Please design the pin that ties an air cylinder's rear eye into a square tube on the end of an arm. The cylinder works a pair of cutting jaws; the pin keeps the whole cutting unit in the tube.

From the tube's near outer face: the tube walls lie at 0 to 1 mm and 49 to 50 mm, each with a reamed Ø8 hole. The eye is 16 mm wide, centred at 25 mm, also with a Ø8 hole. The tube's width may be up to 0.5 mm over size.

When the arm pulls on something caught in the jaws, the pin takes up to 414 N along the tube. It does not turn under load. It must come out from outside for service, without a press. Dust, damp and shaking from a hammer nearby. Quantity: one a year.

The eye loads the pin in the middle of a 49 mm span, so it bends more than it shears: 414 N over that span gives about 4.2 N m. On a Ø7.95 shank that is 86 MPa, easy for C45. The 0.05 mm under size lets it slide through both walls and the eye by hand.

A head of Ø13 × 4 mm rests on the near wall. At the far side an E-clip sits in a groove of Ø6, which starts 50.6 mm from the head. That takes a tube slightly over size and leaves 0.6 mm of end play on a nominal one. Behind the groove 3 mm of shank backs the clip, with a 0.8 mm chamfer to lead the pin in.

The pin is turned from bar in one piece with its head and zinc-plated against the damp.

The model, in build123d:

```python
"""Shear pin."""

import math
from typing import NamedTuple
from build123d import *

RUN = 0.05  # play of a running fit, off the shaft
WELD_PLAY = 0.6  # side play between welded lugs or raw tube walls
SMALL_PIN_D = 8
CLIPS = {12: (9, 1.1), 14: (12, 1.3), 8: (6, 0.7)}  # DIN 6799: groove and thickness for each pin
SHEAR = 50


def chamfered(points):
    """A closed outline; a third number at a corner is its chamfer."""
    out = []
    for before, point, after in zip(points[-1:] + points[:-1], points, points[1:] + points[:1]):
        if len(point) == 2:
            out.append(point)
            continue
        for other in (before, after):
            share = point[2] / math.dist(point[:2], other[:2])
            out.append(tuple(a + (b - a) * share for a, b in zip(point[:2], other)))
    return out


def section(points, plane=Plane.XZ):
    """Half the section of a round piece: (radius, z), or (x, radius) on Plane.XY."""
    with BuildSketch(plane) as half:
        with BuildLine():
            Polyline(chamfered(points), close=True)
        make_face()
    return half.sketch


class Pin(NamedTuple):
    """A headed pin with an E-clip behind the width that it passes through."""

    d: float
    grip: float
    head: float

    @property
    def clip_at(self):
        return self.grip + WELD_PLAY

    def profile(self):
        r, (groove, clip) = (self.d - RUN) / 2, CLIPS[self.d]
        behind = self.clip_at + clip + 0.05
        return [(0, -4), (self.head / 2, -4, 1.5), (self.head / 2, 0), (r, 0), (r, self.clip_at), (groove / 2, self.clip_at),
                (groove / 2, behind), (r, behind), (r, behind + 3, 0.8), (0, behind + 3)]


SHEAR_PIN = Pin(SMALL_PIN_D, SHEAR, 13)
profile = SHEAR_PIN.profile()

with BuildPart() as piece:
    revolve(section(profile), Axis.Z)

result = piece.part
```
